On the front of a pool robot's PP filter basket sits a part that leads water up into it and serves as its carrying grip.

Datum: pool floor below the robot's centre, y backward, z up, mm. Below, a soft lip presses on a flat edge at z 106, running along x ±99.5 and y -114. The basket's wall stands at y -84 there and leans forward 1.2°; its mouth spans x ±85, z 206 to 236. Its rim overhangs to y -92, from z 250 up. Two keys, 2 x 4 mm, reach forward from the wall to y -85.7 at x ±99.75, z 138.

A flap turns on 3.9 mm pivots, 202 long, at y -87.8, z 138. It reaches 38 forward, rests 5 below its axis and opens 80°.

Stay behind y -132, above z 230 behind y -121, and below z 260. The debris weighs 40 N. 40,000 a year.

PP suits chlorinated water and can be welded to the PP basket, so the part needs no screws. It is an open-backed moulding with 2.4 mm walls, and the basket's front closes it into a duct.

At the foot the duct is only as deep as the seal needs. It then widens forward to y -129, because the open flap must stand in the stream: 27 mm stay clear in front of it. The roof slopes back and turns the water into the mouth.

The flap's bearings are slots that open to the rear. The flap is laid in from behind, and the basket's keys then close the slots. A ledge along the front wall carries the flap's edge when it is shut.

On top, the grip is 172 mm wide with a lip turned down by 8.5 mm, or 7 mm over the middle 84 mm, behind which the fingertips hook. A pad with three ribs takes the thumb. Two slides form the foot and this pad.

The foot's edge is cut flat at z 106 all round, for the soft lip. With the duct's draft of 0.6° it would rise from z 106 at the rear to 106.3 at the front, where the lip would press 0.3 mm less; its slide needs no such draft.

The model, in CadQuery:

```python
"""Filter hood."""

import math
import cadquery as cq

DRAFT = 1
FINE_DRAFT = 0.6
SHUT_DRAFT = 3  # of edges along which the halves of a mould shut on each other
PIN_D = 4
PIVOT_PLAY = 0.25
BASKET_FRONT_Y, BASKET_Z = -84, 106  # at its floor
BASKET_DRAFT = 1.2
RIM_WIDTH = 4.6
RIM_T = 4
RIM_FRONT_Z, RIM_BACK_Z = 257, 269  # at the top of its seal
SEAL_HEIGHT = 3
HOOD_HALF, HOOD_FOOT_Y, HOOD_FRONT_Y = 101, -115, -129
GRIP_HALF, GRIP_Z, GRIP_Y, GRIP_LIP_Z, PAD_HALF, PAD_RIBS = 86, 253, -119, 244.5, 42, (-106, -101, -96)
FLAP_Y = -87.8
FLAP_Z = 138
FLAP_DROP = 5
TAN = lambda degrees: math.tan(math.radians(degrees))
level = lambda z: cq.Workplane("XY", origin=(0, 0, z))
across = lambda x: cq.Workplane("YZ", origin=(x, 0, 0))  # its sketch is y, z; it faces +x
facing = lambda y: cq.Workplane("XZ", origin=(0, y, 0))  # its sketch is x, z; it faces -y
UP = (0, 0, 1)


def both_sides(half):
    """A half outline and its mirror image."""
    return [*half, *[(-x, y) for x, y in reversed(half)]]


def oblong(x0, x1, y0, y1):
    return [(x0, y0), (x1, y0), (x1, y1), (x0, y1)]


def inset(points, distance, closed=True):
    """The same corners, moved inward (an open line: to its left)."""
    corners = [cq.Vector(*p, 0) for p in points]
    if closed and sum(a.cross(b).z for a, b in zip(corners, [*corners[1:], corners[0]])) < 0:
        distance = -distance
    normals = [cq.Vector(UP).cross(b - a).normalized() for a, b in zip(corners, [*corners[1:], corners[0]])]
    pairs = zip([normals[-1], *normals], normals) if closed else zip([normals[0], *normals[:-1]], [*normals[:-1], normals[-2]])
    return [(p + (a + b) * (distance / (1 + a.dot(b)))).toTuple()[:2] for p, (a, b) in zip(corners, pairs)]


def drafted(points, plane, height, draft=DRAFT):
    """A prism from an outline; it narrows away from its plane, or widens if the draft is negative."""
    lean = abs(height) * TAN(draft)
    return (
        plane.polyline(points).close()
        .workplane(offset=height)
        .polyline(inset(points, lean)).close()
        .loft(ruled=True)
    )


def prism(points, plane, height):
    return plane.polyline(points).close().extrude(height)


def duct(depth=0.0, open_below=0.0):
    """The hood's riser, depth inside its outer face."""
    side = inset([(HOOD_FOOT_Y, BASKET_Z - 20), (HOOD_FOOT_Y, BASKET_Z + 3), (HOOD_FRONT_Y, FLAP_Z - 11), (HOOD_FRONT_Y, 218), (-96, 240), (-78, 242)], -depth, closed=False)
    body = prism([*side, (side[-1][0], side[0][1])], across(-120), 240)
    return body.intersect(drafted(oblong(-HOOD_HALF + depth, HOOD_HALF - depth, BASKET_Z - open_below, 260), facing(BASKET_FRONT_Y + 6), 60, FINE_DRAFT))


def flap_bearings():
    """Open slots for the flap's 4 mm pivots, with draft."""
    r = PIN_D / 2 + PIVOT_PLAY / 2
    length = 5
    mouth = r + length * TAN(SHUT_DRAFT)
    return (
        cq.Workplane("YZ", origin=(-140, FLAP_Y, FLAP_Z))
        .moveTo(0, r)
        .threePointArc((-r, 0), (0, -r))
        .lineTo(length, -mouth)
        .lineTo(length, mouth)
        .close()
        .extrude(280)
    )


def under_lip():
    """All that lies under the edge of the grip's lip, in a plane that falls to the rear."""
    edge = [(y, GRIP_LIP_Z + (GRIP_Y - y) * TAN(SHUT_DRAFT)) for y in (-140, -70)]
    return prism([*edge, (-70, 200), (-140, 200)], across(-HOOD_HALF), 2 * HOOD_HALF)


def under_grip():
    """The room for the fingers."""
    return drafted(oblong(3 - GRIP_HALF, GRIP_HALF - 3, 205, GRIP_Z), facing(-80), 55, -FINE_DRAFT).intersect(under_lip())


def behind_lip():
    """The room for the fingertips."""
    return drafted(oblong(3 - GRIP_HALF, GRIP_HALF - 3, GRIP_LIP_Z - 5, GRIP_Z - 3.6), facing(GRIP_Y + 2.8), -40, -FINE_DRAFT).cut(under_lip())


rim_y = BASKET_FRONT_Y - (RIM_BACK_Z - BASKET_Z) * TAN(BASKET_DRAFT) - RIM_WIDTH
basket_front = cq.Plane(
    origin=(0, BASKET_FRONT_Y + BASKET_Z * TAN(BASKET_DRAFT), 0),
    xDir=(1, 0, 0),
    normal=(0, -1, -TAN(BASKET_DRAFT)),
)

hood = duct(0, 1).intersect(prism(oblong(-120, 120, -140, -70), level(BASKET_Z), 170))  # its foot is cut flat for the seal, clear of the duct's draft
# grip with a downturned lip, and a ribbed pad for the thumb
hood = (
    hood.union(drafted(oblong(-GRIP_HALF, GRIP_HALF, 215, GRIP_Z), facing(BASKET_FRONT_Y), BASKET_FRONT_Y - GRIP_Y, FINE_DRAFT))
    .cut(under_grip().cut(duct()))
    .cut(behind_lip())
    .cut(drafted(both_sides([(PAD_HALF + 4, GRIP_LIP_Z - 2.5), (PAD_HALF, GRIP_LIP_Z + 1.5)]), facing(GRIP_Y + 2.8), 4, -DRAFT))
    .union(drafted(oblong(-PAD_HALF, PAD_HALF, PAD_RIBS[0] - 2, PAD_RIBS[-1] + 2), level(GRIP_Z - 1), 1.8))
)
for y in PAD_RIBS:
    hood = hood.union(drafted(oblong(1 - PAD_HALF, PAD_HALF - 1, y - 1.1, y + 1.1), level(GRIP_Z + 0.8), 1.2, 10))
hood = hood.cut(prism(oblong(-120, 120, rim_y, -70), level(RIM_FRONT_Z - SEAL_HEIGHT - RIM_T - 0.9), 12))  # it abuts the basket's rim
for x in (-30, 30):
    hood = hood.union(prism([(-120, 223), (-119, 230), (-109, 231), (-109, 229.5)], across(x - 0.8), 1.6))
hood = (
    hood.cut(duct(2.4, 10))
    .union(drafted(oblong(-HOOD_HALF + 2, HOOD_HALF - 2, FLAP_Z - FLAP_DROP - 2.4, FLAP_Z - FLAP_DROP), facing(HOOD_FRONT_Y + 2), -4, DRAFT))  # the flap's seat
    .cut(prism(oblong(-130, 130, 90, 270), cq.Workplane(basket_front), -20))
    .cut(flap_bearings())
)

result = hood
```
